Inside each hull of an unmanned survey catamaran, a battery tray lies along the V-shaped bottom. Design the support that stands under the tray near each of its ends.

Datum: the inside of the keel, on the hull's centre line.

- The bottom rises 10 degrees to each side. The hull's sides are about 92 mm from the centre line at the tray's height.
- The tray's flat underside is 22 mm above the datum. It is 51 mm wide, centred 57.5 mm to port in one hull and to starboard in the other. It is bonded to both supports.
- Tray and pack weigh about 3 kg. Allow 3 g downward, and 20 g along the hull when the boat runs into a bank.
- Bilge water must pass along the keel to a drain.
- The hull is formed ASA; its inside strays by about 1 mm.
- 80 a year.

A flat plate on edge does this job, so it is routed from 6 mm ABS sheet, which bonds well to the ASA hull. 

The lower edge follows the 10 degree V, and the upper edge is straight and level with the tray. That makes the plate about 22 mm high at the keel and 7 mm at its ends. It is 172 mm wide: each end reaches 86 mm, past the tray's outer edge at 83 mm, but stays over 5 mm off the hull's side. It therefore rests on one surface only, and the adhesive takes up the stray.

The outline is symmetrical, so the same piece serves a tray on either side. A cut of 8 mm radius at the keel lets water through.

At 20 g, about 600 N acts 12 mm above the 6 mm wide bond, and only the 51 mm or so of bond under the tray resists it. If one support took it all, the adhesive's edge would see about 24 MPa, which is about what breaks a toughened methacrylate. The tray is bonded to both supports, so each takes about half, and the edge sees about 12 MPa, which it can bear.

CAD program (CadQuery, mm):

```python
"""Floor, drawn lying flat: y is height, counted from the water line, 89 mm above the inside of the keel; z is the plate's thickness."""

from math import cos, radians, tan
import cadquery as cq

SKIN = 3
BOND = 0.1
KEEL_Z = -92
DEADRISE = 10
FLOOR_Z = -67
FLOOR_T = 6
FLOOR_W = 172
LIMBER_R = 8

keel = KEEL_Z + (SKIN + BOND) / cos(radians(DEADRISE))
bilge = keel + FLOOR_W / 2 * tan(radians(DEADRISE))
floor = (
    cq.Workplane("XY")
    .polyline([(0, keel), (FLOOR_W / 2, bilge), (FLOOR_W / 2, FLOOR_Z), (-FLOOR_W / 2, FLOOR_Z), (-FLOOR_W / 2, bilge)])
    .close()
    .extrude(FLOOR_T)
    .moveTo(0, keel)
    .circle(LIMBER_R)
    .cutBlind(FLOOR_T)
)

result = floor
```
